A tank of cleaner needs a level gauge on its outside. Two elbows on the tank wall, one above the other, hold the gauge between them.

- Each elbow takes a 12 mm round tube, 14 mm deep, and squeezes it in a compression joint. The two inner stops face each other, 395 mm apart.
- The gauge must fit between the elbows without strain.
- Datum is the lower stop. The full mark, 50 L, belongs 375 mm above it. The tank can be drawn down to 19 mm above it.
- The tank's cross-section is 112,000 mm². Readings in steps of 2 L or finer are wanted over most of the range.
- Inside: water-based cleaner and air at 0.5 bar, 0.57 bar at most.
- Marks must survive wiping with oily rags.
- Yearly need: 3,000.

Clear PVC tube of 12 x 8 mm is a stock size that fits the elbows and shows the liquid directly. Pressure hardly loads it: 0.057 x 4 / 2 = 0.1 MPa in the 2 mm wall.

It is sawn to 393 mm, which leaves 1 mm at each stop for fitting and still puts 13 mm into each joint.

The marks are milled into the tube, so wiping can't remove them. There are 36 at 10 mm pitch, each worth 112,000 x 10 = 1.1 L. The top one is 374 mm from the tube's lower end, which puts it at the full level once the 1 mm gap is added. The lowest is 24 mm from that end and stays clear of the elbow.

Each mark is only 0.2 mm deep with a round bottom of 2.5 mm diameter, so that it doesn't start a crack. It comes out about 3 mm wide, enough to read against the liquid.

CAD program (OpenSCAD, mm):

```openscad
// Level tube. z = 0 is its lower end, 1 mm above the lower elbow's stop.
// FILL_Z and LEVEL_Z (the elbows' centres on the tank wall) are heights above the floor;
// ELBOW_IN is from an elbow's centre to its stop.

$fn = 96;

FILL_Z = 522;
LEVEL_Z = [137, 552];
LEVEL_D = 12;
LEVEL_BORE = 8;
LEVEL_PLAY = 1;
// round-bottomed ticks; the top one is the fill mark
TICK_PITCH = 10;
TICKS = 36;
TICK_D = 2.5;
TICK_DEEP = 0.2;
ELBOW_IN = 10;
LEVEL_L = LEVEL_Z[1] - LEVEL_Z[0] - 2 * (ELBOW_IN + LEVEL_PLAY);
TICK_TOP = FILL_Z - LEVEL_Z[0] - ELBOW_IN - LEVEL_PLAY;
eps = 0.01;

module rod(d, z0, z1, bore) {
    difference() {
        translate([0, 0, z0])
            cylinder(d = d, h = z1 - z0);
        translate([0, 0, z0 - eps])
            cylinder(d = bore, h = z1 - z0 + 2 * eps);
    }
}

module tube() {
    difference() {
        rod(LEVEL_D, 0, LEVEL_L, LEVEL_BORE);
        for (k = [0 : TICKS - 1])
            translate([(LEVEL_D + TICK_D) / 2 - TICK_DEEP, 0, TICK_TOP - k * TICK_PITCH])
                rotate([90, 0, 0])
                    cylinder(d = TICK_D, h = LEVEL_D, center = true);
    }
}

tube();
```
